- The only support of a dock plate that parks four reagent pallets and carries a row of 50 mL tubes, beside and above the deck of a laboratory dispenser.
- Datum: deck centre, x right, y rearward, z = 0 on the deck.
- It stands on an ear of the deck that ends at x = −107 and runs from y = −21 to 13. The ear is 9 mm thick, with holes for countersunk M4 × 16 screws from below at (−97, −13) and (−97, 5).
- The dock plate's underside lies at z = 47. The plate is 5.5 mm thick, with holes for countersunk M4 × 16 screws from above at (−93, −7) and (−93, 6).
- Worst load: a hand leaning down with 25 N at x = −180.
- An arm sets pallets into the docks with 0.35 mm of play a side, so the docks must not shift.
- Wiped daily with 70 % ethanol, at 4 to 40 °C.
- 300 a year.

A leaning hand tries to tip the bracket over its outer edge, 73 mm inside the load. That is 25 × 73 = 1,825 N·mm. The lower screws sit 10 mm in from the edge, so they share 183 N, about 91 N each, which is light work for M4.

This is why the foot goes right out to the end of the ear: every millimetre there lengthens the screws' short lever. The block is 21.5 × 34 mm and 47 mm high. Bending it takes 25 × 84 / (34 × 21.5² / 6) = 0.8 MPa, so it stays stiff and the docks stay where the arm expects them.

I leave it solid. In 6061 it weighs about 90 g, and pockets would only add milling time and corners to wipe. It is tumbled and nickel plated, with 3 mm upright corners.

The threads follow the screws. From below 7 mm enter a 9 mm thread; from above 10.5 mm enter a 13 mm thread.

The model, in CadQuery:

```python
"""Left bracket."""

import cadquery as cq

PLATE_T = 9
BASE_Z, POST_H = 3, 112
FLOOR_Z = BASE_Z + PLATE_T
DECK_Z = FLOOR_Z + POST_H
DECK_TOP = DECK_Z + PLATE_T
DOCK_Z = 180
BRACKET_X, BRACKET_Y = (85.5, 107), (-21, 13)
BRACKET_SCREWS = [(97, -13), (97, 5)]
PAD_SCREWS = {-1: [(-93, -7), (-93, 6)], 1: [(94, 7), (112, 7)]}
PITCH = {2: 0.4, 2.5: 0.45, 3: 0.5, 4: 0.7, 5: 0.8, 16: 1}


def tapped(places, d, depth):
    """A blind thread over its pilot hole."""
    return places.cboreHole(d - PITCH[d], d, depth, depth + 2 * PITCH[d])


side = -1

height = DOCK_Z - DECK_TOP
upright = (
    cq.Workplane("XY")
    .center(side * sum(BRACKET_X) / 2, sum(BRACKET_Y) / 2)
    .rect(BRACKET_X[1] - BRACKET_X[0], BRACKET_Y[1] - BRACKET_Y[0])
    .extrude(height)
    .edges("|Z")
    .fillet(3)
)

# The YX plane faces down, with its local x along y
upright = tapped(
    upright.copyWorkplane(cq.Workplane("YX")).pushPoints([(y, side * x) for x, y in BRACKET_SCREWS]), 4, 9
)
upright = tapped(
    upright.copyWorkplane(cq.Workplane("XY", origin=(0, 0, height))).pushPoints(PAD_SCREWS[side]), 4, 13
)

result = upright
```
